- Job: cover the rim of the lamp lens in a microscope's base and guard its crown, without cutting into the light.
- Datum: the upward shoulder of the lens cell, 58 mm across. Heights are above it.
- The cell has a male M56 x 1 thread from 1.5 to 5.5 mm, where the cell ends.
- The lens is 44 mm across and already cemented. Its flat rim lies at 5.8 mm, and its crown, inside 39.6 mm, rises to 8.1 mm.
- A filter holder above comes down to 8.7 mm. A domed screw head 5.6 mm across, 35.1 mm from the lens axis, comes down to 5.7 mm at its middle; its edge stays above 6.5 mm. The washer on that screw, 8 mm across, comes down to 8.1 mm.
- The post that carries the filter holder comes down beside the ring, to 3 mm below the datum. Its flat front is 33 mm from the lens axis.
- It is removed by hand and wiped with ethanol.
- 2,000 a year.

Only 0.6 mm lies between the lens crown and the filter holder, so the top face goes at 8.5 mm: 0.4 mm above the glass and 0.2 mm below the holder. Something flat laid across the ring then misses the lens.

The ring is turned from aluminium 6061-T6 and anodised. It screws down onto the cell's shoulder, which fixes its height. Its lip starts at 6.2 mm, 0.4 mm above the lens rim, so tightening never loads the glass. The opening is 42 mm. That hides the outer millimetre of the rim and leaves the whole curved face free, and a bevel widens it to 43.5 mm at the top.

The outside is 65 mm, for the fingers, which leaves 0.5 mm to the post. A square top edge there would reach the passing screw head at 32.3 mm radius and its washer at 31.1 mm, so the edge gets a 4 mm round. That clears the head by 0.3 mm and the washer by 0.4 mm.

The model, in FreeCAD:

```python
"""Collector ring. Z is the lens axis, and the cell's shoulder, the datum, is at z = 81.5."""

import math
import FreeCAD as App
import Part
from FreeCAD import Vector

edge = 0.2
radius = 4


def point(d, z):
    return Vector(d / 2, 0, z)


# A round piece from (diameter, z) points; its square outer edge is broken.
lower = Part.makePolygon([
    point(65 - 2 * radius, 90),
    point(43.5, 90),
    point(42, 89),
    point(42, 87.7),
    point(56, 87.7),
    point(56, 81.5),
    point(65 - 2 * edge, 81.5),
    point(65, 81.5 + edge),
    point(65, 90 - radius),
])
center = point(65 - 2 * radius, 90 - radius)
middle = center + Vector(1, 0, 1) * (radius * math.sqrt(0.5))
rounding = Part.Arc(point(65, 90 - radius), middle, point(65 - 2 * radius, 90)).toShape()

section = Part.Face(Part.Wire(lower.Edges + [rounding]))
result = section.revolve(Vector(0, 0, 0), Vector(0, 0, 1), 360)
Part.show(result)
```
